This cover encloses the front and sides of a pipettor's lifting head, is wiped daily, and is needed 200 times a year. The datum is the tip array's centre at the cover's lower edge (x right, y rear, z up). It hangs on a 140 mm wide plate whose top is at z = 126, with M4 threads at (±64.5, 2) and (±64.5, 57), and must reach back past the plate's rear at y = 79.5. A lamp board inside reaches y = −54 at x = ±40, lever arms swing outside at x = ±76, and their 6 mm pivots pass through at y = 45.5, z = 65. A 15 mm lock screw sits in the right side at y = 71.5, z = 138. A column 119 mm wide stands in the back, and an upper shell 140.6 mm wide enters the top along a plane that crosses z = 140 at y = 0 and rises 14° to the rear.

Between plate and lever arms there are only 6 mm a side, so the cover is a thin shell: ABS, injection-moulded, 2.8 mm thick and 149.6 mm wide at its foot. That leaves 1.2 mm to the arms. The front bows forward by 14 mm, which also clears the lamp board.

Four lugs inside rest on the plate and take its screws, so none shows. They also settle the mould. The core reaches up to them from below, the cavity comes down from above, and the 0.6° draft turns round there. Above the lugs this thins the 2.8 mm wall, to 2.0 mm at the rear of the top edge.

The open back needs care, because the two mould halves shut on each other along its edges. Up to the lugs those edges lean 3° and meet in a waist 122.6 mm wide, which still leaves 1.8 mm each side of the column. Side cores form the two 7 mm pivot holes and the 17 mm lock hole. The top edge slopes 14° to follow the upper shell.

The part in CadQuery (millimetres):

```python
"""Head cover. Inside, the draft turns round at the lugs that hang it on the head plate."""

import math
import cadquery as cq

SIDES = (-1, 1)
CLEAR = {3: 3.4, 4: 4.5, 5: 5.5}
CARRIER_Z = 133
CARRIER_H = 117
PLATE_Z = CARRIER_Z + CARRIER_H
PLATE_T = 6
PLATE_TOP = PLATE_Z + PLATE_T
LOCK_Y = 71.5
LOCK_Z = 268
LOCK_D = 15
PIVOT_Y = 45.5
PIVOT_Z = 195
PIN_D = 6
SKIN_Z, DRAFT = 130, 0.6
SHUT_OFF = 3  # edges along which the mould's halves shut on each other lean by this angle
LEAN, SHUT_LEAN = math.tan(math.radians(DRAFT)), math.tan(math.radians(SHUT_OFF))
COVER_HALF, COVER_FRONT, COVER_BOW, COVER_REAR, COVER_R, COVER_WALL, COVER_EDGE = 74.8, -61.7, 14, 86, 8, 2.8, 1.2
RIM_H, RIM_SLOPE, RETURN_X, HEM_R = 141, 14, 61.3, 2
SEAT_H = PLATE_TOP - SKIN_Z
WAIST_H, COVER_COVE = SEAT_H / 2, COVER_WALL / 2  # where the open back is narrowest, and the radius inside the rear corners
LUG_X, LUG_Y, LUG_W, LUG_T = 64.5, (2, 57), 9, 3


def mirrored(half):
    """A closed outline from its right half."""
    return half + [(-x, y) for x, y in reversed(half)]


def sloped(height, slope):
    """A plane that rises toward the rear."""
    a = math.radians(slope)
    return cq.Plane((0, 0, height), (1, 0, 0), (0, -math.sin(a), math.cos(a)))


LUGS = [(s * LUG_X, y) for s in SIDES for y in LUG_Y]


def cover_plan(inset=0):
    """Plan with a bowed front and round front corners."""
    shoulder = COVER_FRONT + COVER_BOW
    wire = (
        cq.Workplane("XY")
        .moveTo(-COVER_HALF, shoulder)
        .threePointArc((0, COVER_FRONT), (COVER_HALF, shoulder))
        .lineTo(COVER_HALF, COVER_REAR)
        .lineTo(-COVER_HALF, COVER_REAR)
        .close()
        .val()
    )
    corners = [v for v in wire.Vertices() if v.Center().y < 0]
    plan = cq.Workplane("XY").add(wire.fillet2D(COVER_R, corners)).toPending()
    return plan.offset2D(-inset, "intersection") if inset else plan


def drafted(height, inset, radius):
    """The plan drawn up with draft, its rear corners rounded."""
    return (
        cover_plan(inset)
        .extrude(height, taper=DRAFT)
        .edges()
        .filter(lambda e: e.Center().y > COVER_REAR - 2 * COVER_WALL and abs(e.Center().x) > RETURN_X)
        .fillet(radius)
    )


def opening_edge(height):
    """The open back widens from its waist both ways: the core forms its lower half, the cavity its upper half"""
    return RETURN_X + abs(min(height, SEAT_H) - WAIST_H) * SHUT_LEAN + max(height - SEAT_H, 0) * LEAN, height


def cover_opening():
    """The open back, where the column stands."""
    side = mirrored([opening_edge(height) for height in (0, WAIST_H, SEAT_H, 2 * RIM_H)])
    return cq.Workplane("XZ", origin=(0, COVER_REAR, 0)).polyline(side).close().extrude(12, both=True)


top = SEAT_H + 50

# Outside
cover = drafted(top, 0, COVER_WALL)
cover = cover.cut(cq.Workplane(sloped(RIM_H, RIM_SLOPE)).rect(400, 400).extrude(100))
cover = cover.faces(">Z").edges().fillet(COVER_EDGE)
cover = cover.faces("<Z").edges().fillet(HEM_R)

# Inside, below and above the lugs
lower_room = drafted(SEAT_H, COVER_WALL, COVER_COVE)
upper_room = (
    drafted(top - SEAT_H, COVER_WALL + (2 * SEAT_H - top) * LEAN - 0.05, COVER_COVE)
    .mirror("XY")
    .translate((0, 0, top))
)
cover = cover.cut(lower_room).cut(upper_room).cut(cover_opening())

# Lugs with their screw holes
lug_in, lug_out = LUG_X - LUG_W / 2, COVER_HALF - COVER_WALL
lugs = (
    cq.Workplane("XY", origin=(0, 0, SEAT_H))
    .pushPoints([(s * (lug_in + lug_out) / 2, y) for s in SIDES for y in LUG_Y])
    .rect(lug_out - lug_in, LUG_W)
    .pushPoints(LUGS)
    .circle(CLEAR[4] / 2)
    .extrude(LUG_T)
)
cover = cover.union(lugs)

# Holes for the lock, on the right, and for the pivot pins, on both sides
lock_hole = (
    cq.Workplane("YZ", origin=(COVER_HALF, 0, 0))
    .moveTo(LOCK_Y, LOCK_Z - SKIN_Z)
    .circle((LOCK_D + 2) / 2)
    .extrude(-2 * COVER_WALL)
)
pivot_holes = (
    cq.Workplane("YZ")
    .moveTo(PIVOT_Y, PIVOT_Z - SKIN_Z)
    .circle((PIN_D + 1) / 2)
    .extrude(COVER_HALF, both=True)
)
cover = cover.cut(lock_hole).cut(pivot_holes)

result = cover
```
